On the bumper strap of a pool cleaner sits a button that rubs on steps. Its front is a hollow ASA dome with a small steel weight inside. You are designing the back, which closes the dome and fixes it to the strap.

The strap is LDPE, 23 mm wide and 5 mm thick, with a 3.4 mm hole. Taking the strap's middle as zero, the dome's 30 mm rim lies at zero on both sides of the strap. A blind hole in the dome's centre starts 2.6 mm forward, 3.3 mm wide, and narrows to 3.1 mm at its end, 9.5 mm forward. Nothing is near behind.

It sees light knocks and must not turn, slide along the strap or snag. It is never opened again. Pool water, sun; 30,000 a year.

The cap is a shallow ASA cup, injection moulded, 30 mm across and 8 mm deep with walls of about 2 mm. ASA stands sun and can be cemented for good.

A notch 23.3 mm wide takes half the strap's thickness. Beyond the strap's edges the cup's rim reaches the dome's, and the two are cemented there. The notch's sides stop the button turning on the strap.

A central stud of about 3.2 mm passes through the strap's hole, so the button cannot slide. It runs on some 4.5 mm into the dome, where it is cemented too. It tapers slightly, for draft and so that it finds the hole.

The back narrows to a 21 mm face with rounded edges, so nothing snags. The mould parts at the rim, and its core shuts off in the notch, so there are no slides.

The model, in build123d:

```python
"""Button cap. The flat side of the strap's button. Its stud passes through the strap into the dome."""

from build123d import *

STRAP_W = 23
STRAP_T = 5
BUTTON_R = 15
BUTTON_FACE_R = 10.5
BUTTON_CAP_H = 8
BUTTON_WALL = 2
STUD_D, STUD_H = 3.2, 7


def turned(points, arc=360):
    """The solid of revolution about Z of an outline of (radius, height)."""
    with BuildPart() as solid:
        with BuildSketch(Plane.XZ):
            Polygon(*points, align=None)
        revolve(revolution_arc=arc)
    return solid.part


def button_notch():
    with BuildPart() as notch:
        Box(2 * BUTTON_R + 2, STRAP_W + 0.3, STRAP_T + 0.1)
    return notch.part


with BuildPart() as cap:
    with BuildSketch(Plane.XZ) as section:
        Polygon((0, 0), (0, -BUTTON_CAP_H), (BUTTON_FACE_R, -BUTTON_CAP_H), (BUTTON_R - 0.4, -2.5), (BUTTON_R, 0), align=None)
        fillet([v for v in section.vertices() if v.X > 1 and v.Y < -1], 1.5)
        Polygon((0, 0), (0, BUTTON_WALL - BUTTON_CAP_H), (BUTTON_FACE_R - 1, BUTTON_WALL - BUTTON_CAP_H), (BUTTON_R - BUTTON_WALL - 0.4, -2),
                (BUTTON_R - BUTTON_WALL, 0), align=None, mode=Mode.SUBTRACT)
    revolve()
    add(button_notch(), mode=Mode.SUBTRACT)
    add(turned([(0, 1 - BUTTON_CAP_H), (STUD_D / 2 + 0.12, 1 - BUTTON_CAP_H), (STUD_D / 2 - 0.05, STUD_H - 0.4), (STUD_D / 2 - 0.4, STUD_H), (0, STUD_H)]))

result = cap.part
```
